This is the floor of a domed battery toy, 60,000 a year, and it carries all the rest, plus 60 N from a cat on top. Measure in mm from the toy's axis at ground level, front at −y. The shell's inside is 91 out at its four legs (on x and y) and 101 on the diagonals, where notches 10.5 high must show no base from above. Screws of 2.9 hold shell and deck: deck underside 29.3 up, 88 out on the diagonals; deck wells 24 up at (−14, ±47) and (42, 26). Three LR6 cells lie along y, 16 apart about x −43.5, behind a screwed door. The gearbox stands 7 up, its lugs 14.4 up at (8, −17.4) and (49, 17.4); a 4 mm key must reach its shaft on the axis. A 50 × 35 board lies 13.4 up about (18, −40), with button and lamp below. A 24 × 18 sensor board stands at y −78, its middle 17.6 up, behind a lens in the shell. The base must keep that lens from being pushed in: its 19 mm flange leans back 12°, and at the height of the board's middle its rear face lies at y −88.8. Feet are 12 across, 5 high.

One piece has to locate everything, so it is moulded in ABS with 2 mm walls, and most seats grow from its floor. The floor is a square pan 5 mm above ground, its corners pointing into the legs. Its rim rises to 10.5 mm, level with the notches, and the lower pan lies about 30 mm behind them, out of sight from above.

Four hollow towers reach up to the deck. Their 6.8 mm bores swallow the screw heads, and the shell is fixed from below with no screw showing. At 15 N each, about 14 mm outside the pan's wall, they bend 30 mm of rim to some 10 MPa.

The cell bay opens downward, with T-slots at its ends for barbed contacts. The door's rebate has two tab pockets and a boss for a brass insert. Posts carry deck, gearbox and board at their own heights, and two pegs place the gearbox. A slotted holder takes the sensor board. The key passes a 5.2 mm hole, and shallow rings place the feet.

The part in build123d (millimetres):

```python
"""Base."""

import functools
import math
from build123d import *

DRAFT = 1.0
RIB_DRAFT = 0.5
BOSS_ROOT = 0.6  # radius where a boss meets its wall
DOME_R, DOME_H, DOME_WALL = 100, 95, 2.5
SQUARENESS = 0.05  # share of the radius lost at the legs and gained between them
NOTCH_Z = 10.5
NOTCH_ANGLES = (45, 135, 225, 315)
LENS_Z = 17.6
LENS_Y = -92.7
LENS_TILT = 12
DOME_SCREW_R = 88
LINING = DOME_WALL + 0.3  # base and deck end this far inside the skin
BIG = dict(d=2.9, length=13, head=5.5, high=2.4, pilot=2.3, clear=3.2, boss=6.2)
SMALL = dict(d=2.2, length=8, head=4.2, high=1.8, pilot=1.75, clear=2.5, boss=4.8)
WALL = 2
PAN_Z, PAN_W, PAN_SLOPE, PAN_R = 5, 144, 20, 3
FLOOR_Z = PAN_Z + WALL
TOWER_D, TOWER_BORE, TOWER_CAP = 10.2, 6.8, 1.6
FOOT_R, FOOT_D = 78, 12
DECK_POSTS = [(-14, 47), (-14, -47), (42, 26)]
MOTOR_FORK, CELL_FORK, CELL_FORK_TURN = (64, -21), (-48, 3), -50  # grips that take the pull off the solder tags
FORK_W, FORK_T, FORK_SLOT, WIRE_D = 7, 1.6, 2.8, 1
BASE_GATE_Y = 91.2
CELL_L = 50.3
CELL_PITCH = 16
CELL_Z = 14.2
BAY_X, BAY_W, BAY_TOP, BAY_WALL = -43.5, 3 * CELL_PITCH, 21.7, 1.6
DOOR_T, DOOR_LAP, DOOR_PLAY = 1.8, 1.2, 0.25
TONGUE_W, TONGUE_Y0, TONGUE_Y1 = 24, -35, 42
TAB_W = 6
TAB_X = 6
TAB_L = 3
DOOR_SCREW_Y = 35.6
DOOR_BOSS_D = 9
DOOR_BOSS_Z = 9
KEEPER_T, INSERT_D, INSERT_L = 0.5, 4, 4
STRIP_T = 0.2
PLATE_W = 11
BARB = 0.5
BARB_BITE = 0.2
LEAF_L = 6
LEAF_R = 1.2
LEAF_RISE = 4
LUG_W = 3.4
LEAF_MID_R = LEAF_R + STRIP_T / 2
CREST = STRIP_T + 2 * LEAF_MID_R + LEAF_L * math.sin(math.radians(LEAF_RISE))
BAY_L = CELL_L + 2 * CREST
CONTACT_SLIT = 1
CONTACTS = [(-1, CELL_PITCH, 1), (1, -CELL_PITCH, 1), (-1, -CELL_PITCH / 2, 2), (1, CELL_PITCH / 2, 2)]  # end of the bay, place across it, cells served
SILL_Z = 31.3
WELL_Z = 24
MOTOR_Z = 16
CASE_T = 1.5
EAR_Y, EAR_T = 17.4, 1.6
MOUNTING_EARS = [(8, -EAR_Y), (49, EAR_Y)]
CASE_PEGS = [(14, -9), (46, 9)]
RUNNING = 0.2
KEY_HOLE = 5.2
PCB_T = 1.2
MAIN_AT = (18, -40)
MAIN_Z = 13.4
MAIN_SCREWS = [(-21, -13.5), (21, 13.5)]
MAIN_RESTS = [(-21, 13.5), (21, -13.5)]
BUTTON_AT, LAMP_AT, LAMP_D = (10, -6), (-3, -4), 3.4
BUTTON_L = 14
BUTTON_W = 9
SENSOR_Y = -78
SENSOR_L = 24
SENSOR_H = 18
HOLDER_Z = 24
CHEEK_X = 7.6
LENS_FLANGE_T = 0.9
LENS_SEAT = 2.95
ON_FLOOR = (Align.CENTER, Align.CENTER, Align.MIN)


def polar(r, angle):
    return r * math.cos(math.radians(angle)), r * math.sin(math.radians(angle))


def taper(depth):
    """What a drafted post or hole loses in width over that depth."""
    return 2 * depth * math.tan(math.radians(RIB_DRAFT))


def on_main(x, y):
    return MAIN_AT[0] + x, MAIN_AT[1] + y


DOME_SCREWS = [polar(DOME_SCREW_R, a) for a in NOTCH_ANGLES]
FEET = [polar(FOOT_R, a - 45) for a in NOTCH_ANGLES]
DOOR_SCREW = (BAY_X, DOOR_SCREW_Y)
TAB_XS = (BAY_X - TAB_X, BAY_X + TAB_X)
LENS_PLACE = Plane((0, LENS_Y, LENS_Z), x_dir=(1, 0, 0), z_dir=(0, -1, 0)).location


def post(d, z0, z1, at=((0, 0),), draft=RIB_DRAFT, mode=Mode.ADD):
    """Round posts of diameter d at z0 that narrow toward z1."""
    height = abs(z1 - z0)
    radii = (d / 2, d / 2 - height * math.tan(math.radians(draft)))
    with Locations(*[(x, y, min(z0, z1)) for x, y in at]):
        if draft:
            Cone(*(radii if z1 > z0 else radii[::-1]), height, align=ON_FLOOR, mode=mode)
        else:
            Cylinder(d / 2, height, align=ON_FLOOR, mode=mode)


def boss(d, z0, z1, at=((0, 0),), draft=RIB_DRAFT, root=BOSS_ROOT):
    """Posts that stand on a wall at z0, with a rounded root."""
    up = math.copysign(root, z1 - z0)
    side = [(d / 2 - abs(z - z0) * math.tan(math.radians(draft)), z) for z in (z0 + up, z1)]
    with BuildPart(mode=Mode.PRIVATE) as one:
        with BuildSketch(Plane.XZ):
            with BuildLine():
                Polyline(*side, (0, z1), (0, z0), (d / 2 + root, z0))
                TangentArc((d / 2 + root, z0), side[0], tangent=(-1, 0))
            make_face()
        revolve(axis=Axis.Z)
    with Locations(*at):
        add(one.part)


def bore(d, z0, z1, at=((0, 0),), draft=0, lead=0):
    """Round holes that open at z0, with a lead-in there."""
    post(d, z0, z1, at, draft, Mode.SUBTRACT)
    if lead:
        post(d + 2 * lead, z0, z0 + math.copysign(lead, z1 - z0), at, 45, Mode.SUBTRACT)


def pad(sketch, z0, z1, draft=RIB_DRAFT, mode=Mode.ADD):
    """The sketch, at z0, drawn toward z1 with draft."""
    way = 1 if z1 > z0 else -1
    for face in sketch.faces():
        face = face if face.normal_at().Z * way > 0 else -face
        extrude(Pos(0, 0, z0) * face, amount=abs(z1 - z0), taper=draft, mode=mode)


def rectangle(x0, x1, y0, y1, radius=0):
    with BuildSketch() as outline:
        with Locations(((x0 + x1) / 2, (y0 + y1) / 2)):
            Rectangle(abs(x1 - x0), abs(y1 - y0))
        if radius:
            fillet(outline.vertices(), radius)
    return outline.sketch


def bar(start, end, width):
    """A rib's plan between two points."""
    way = Vector(end) - Vector(start)
    with BuildSketch() as outline:
        with Locations(Vector(start) + way / 2):
            Rectangle(way.length, width, rotation=math.degrees(math.atan2(way.Y, way.X)))
    return outline.sketch


def dome_section(inset, tilt):
    sine, cosine = math.sin(math.radians(tilt)), math.cos(math.radians(tilt))
    z = DOME_H - DOME_R + (DOME_R - inset) * cosine
    angles = range(90, 450, 10)
    points = [(*polar((DOME_R - inset) * sine - SQUARENESS * DOME_R * sine ** 2 * math.cos(math.radians(4 * a)), a), z) for a in angles]
    return Wire([Edge.make_spline(points, periodic=True, parameters=list(range(len(points) + 1)))])


@functools.cache
def dome_body(inset=0):
    """The solid under the dome's skin, or under a surface so far inside it."""
    return Solid.make_loft([*(dome_section(inset, tilt) for tilt in range(90, 0, -6)), Vertex(0, 0, DOME_H - inset)])


LENS_WALL_PLANE = Plane.XY.rotated((-LENS_TILT, 0, 0))


def door_outline(grow=0):
    half_w, half_l = BAY_W / 2 + DOOR_LAP + grow, BAY_L / 2 + DOOR_LAP + grow
    with BuildSketch() as outline:
        add(rectangle(BAY_X - half_w, BAY_X + half_w, -half_l, half_l, 2 + grow))
        add(rectangle(BAY_X - TONGUE_W / 2 - grow, BAY_X + TONGUE_W / 2 + grow, TONGUE_Y0 - grow, TONGUE_Y1 + grow, 2 + grow))
    return outline.sketch


def pan_outline(z, inset=0):
    width = PAN_W + 2 * ((z - PAN_Z) * math.tan(math.radians(PAN_SLOPE)) - inset)
    with BuildSketch() as outline:
        Rectangle(width, width, rotation=45)
    return outline.sketch


def pan(z0, z1, inset=0):
    with BuildPart() as block:
        pad(pan_outline(z1, inset), z1, z0, PAN_SLOPE)
        fillet(block.edges().group_by(Axis.Z)[0], PAN_R - inset)
    return block.part


def plate_width(cells):
    return PLATE_W + (cells - 1) * CELL_PITCH


def button_outline(grow=0):
    with BuildSketch() as outline:
        SlotOverall(BUTTON_L + 2 * grow, BUTTON_W + 2 * grow)
    return outline.sketch


rim_top, shelf = NOTCH_Z + WALL, SILL_Z - WALL
ledge, end = PAN_Z + DOOR_T, BAY_L / 2
insert_z = DOOR_BOSS_Z + KEEPER_T
sensor_z = LENS_Z - SENSOR_H / 2
with BuildPart() as base:
    pad(rectangle(-DOME_R, DOME_R, -DOME_R, DOME_R), NOTCH_Z, rim_top, 0)
    add(pan(PAN_Z, NOTCH_Z))
    add(pan(FLOOR_Z, rim_top, WALL), mode=Mode.SUBTRACT)
    add(dome_body(LINING), mode=Mode.INTERSECT)
    split(bisect_by=Plane.XZ.offset(-BASE_GATE_Y))
    # towers for the dome's screws
    boss(TOWER_D, rim_top, shelf, DOME_SCREWS, DRAFT)
    bore(TOWER_BORE, NOTCH_Z, shelf - TOWER_CAP, DOME_SCREWS, DRAFT)
    bore(BIG["clear"], shelf - TOWER_CAP, shelf, DOME_SCREWS)
    # rings that place the feet
    post(FOOT_D + 3, PAN_Z, PAN_Z - 0.8, FEET, 0)
    bore(FOOT_D + 0.4, PAN_Z - 0.8, PAN_Z, FEET)
    # cell bay, with the door's rebate and the boss for its screw
    pad(door_outline(WALL), FLOOR_Z, ledge + WALL, 0)
    pad(rectangle(BAY_X - BAY_W / 2 - BAY_WALL, BAY_X + BAY_W / 2 + BAY_WALL, -end - BAY_WALL, end + BAY_WALL, 1.5), ledge + WALL, BAY_TOP + BAY_WALL)
    post(DOOR_BOSS_D + 0.4 + 2 * BAY_WALL, ledge + WALL, insert_z + BAY_WALL, [DOOR_SCREW], 0)
    post(2 * INSERT_D, insert_z + BAY_WALL, insert_z + INSERT_L + 2.6, [DOOR_SCREW])
    pad(door_outline(DOOR_PLAY), PAN_Z, ledge, 0, Mode.SUBTRACT)
    bore(DOOR_BOSS_D + 0.4, ledge, insert_z, [DOOR_SCREW])
    bore(INSERT_D, insert_z, insert_z + INSERT_L + 1.2, [DOOR_SCREW])
    for x in TAB_XS:
        pad(rectangle(x - TAB_W / 2 - 0.3, x + TAB_W / 2 + 0.3, TONGUE_Y0 - TAB_L - 0.5, TONGUE_Y0 + 4.2), FLOOR_Z, ledge + WALL, 0, Mode.SUBTRACT)
        pad(rectangle(x - TAB_W / 2 - 0.3, x + TAB_W / 2 + 0.3, TONGUE_Y0 - DOOR_PLAY, TONGUE_Y0 + 4.2), ledge, FLOOR_Z, 0, Mode.SUBTRACT)
    pad(rectangle(BAY_X - BAY_W / 2, BAY_X + BAY_W / 2, 2 * CONTACT_SLIT - end, end - 2 * CONTACT_SLIT, 0.6), ledge, BAY_TOP, RIB_DRAFT, Mode.SUBTRACT)
    for x in (BAY_X - CELL_PITCH / 2, BAY_X + CELL_PITCH / 2):
        pad(bar((x, -CELL_PITCH), (x, CELL_PITCH), 1.2), BAY_TOP, CELL_Z)
    # T-slots for the contacts, whose barbs bite into their ends
    for side, across, cells in CONTACTS:
        x, half = BAY_X + across, plate_width(cells) / 2
        pad(rectangle(x - half - BARB + BARB_BITE, x + half + BARB - BARB_BITE, side * (end + taper(BAY_TOP - ledge) / 2), side * (end - CONTACT_SLIT)), ledge, BAY_TOP, RIB_DRAFT, Mode.SUBTRACT)
        pad(rectangle(x - half + 1, x + half - 1, side * (end - CONTACT_SLIT / 2), side * (end - 3 * CONTACT_SLIT)), ledge, BAY_TOP, RIB_DRAFT, Mode.SUBTRACT)
        if cells == 1:
            pad(rectangle(x - LUG_W / 2 - 0.3, x + LUG_W / 2 + 0.3, side * end, side * (end - CONTACT_SLIT)), BAY_TOP, BAY_TOP + BAY_WALL, 0, Mode.SUBTRACT)
    # posts for deck, gearbox and main board
    boss(BIG["boss"], FLOOR_Z, WELL_Z, DECK_POSTS)
    bore(BIG["pilot"] + 0.1, WELL_Z, FLOOR_Z + 2, DECK_POSTS, RIB_DRAFT, lead=0.4)
    boss(SMALL["boss"], FLOOR_Z, MOTOR_Z - EAR_T, MOUNTING_EARS, root=BOSS_ROOT / 2)
    bore(SMALL["pilot"], MOTOR_Z - EAR_T, FLOOR_Z, MOUNTING_EARS, lead=0.3)
    post(2.8, FLOOR_Z, FLOOR_Z + CASE_T, CASE_PEGS, 5)
    boss(SMALL["boss"], FLOOR_Z, MAIN_Z, [on_main(*p) for p in MAIN_SCREWS])
    bore(SMALL["pilot"], MAIN_Z, PAN_Z + 1, [on_main(*p) for p in MAIN_SCREWS], lead=0.3)
    boss(2.6, FLOOR_Z, MAIN_Z, [on_main(*p) for p in MAIN_RESTS])
    # button and lamp
    pad(Pos(on_main(*BUTTON_AT)) * button_outline(0.2), PAN_Z, FLOOR_Z, 0, Mode.SUBTRACT)
    bore(LAMP_D, PAN_Z, FLOOR_Z, [on_main(*LAMP_AT)])
    # way for the key that holds the output shaft
    bore(KEY_HOLE, PAN_Z, FLOOR_Z)
    # holder of the sensor board; its cheeks trap the lens's flange
    with BuildPart():
        for side in (-1, 1):
            pad(rectangle(side * CHEEK_X, side * (SENSOR_L / 2 + 2), SENSOR_Y - PCB_T - 1.7, SENSOR_Y + 1.7), FLOOR_Z, LENS_Z - 2)
            pad(rectangle(side * CHEEK_X, side * (CHEEK_X + 1.6), LENS_Y + 2, SENSOR_Y), FLOOR_Z, HOLDER_Z)
        pad(rectangle(-SENSOR_L / 2 - 0.4, SENSOR_L / 2 + 0.4, SENSOR_Y - PCB_T - 0.25, SENSOR_Y + 0.25), HOLDER_Z, sensor_z, RIB_DRAFT, Mode.SUBTRACT)
        split(bisect_by=Plane(LENS_PLACE * LENS_WALL_PLANE.location).offset(-LENS_SEAT - LENS_FLANGE_T - RUNNING), keep=Keep.BOTTOM)
    # forks for the motor's leads and the cells' long lead
    for place, foot, top in ((Pos(MOTOR_FORK), FLOOR_Z, MOTOR_Z), (Pos(CELL_FORK) * Rot(0, 0, CELL_FORK_TURN), BAY_TOP + BAY_WALL, BAY_TOP + BAY_WALL + FORK_SLOT)):
        pad(place * rectangle(-FORK_T / 2, FORK_T / 2, -FORK_W / 2, FORK_W / 2, 0.5), foot, top)
        pad(place * rectangle(-FORK_T, FORK_T, -WIRE_D / 2, WIRE_D / 2), top, top - FORK_SLOT, 0, Mode.SUBTRACT)

result = base.part
```
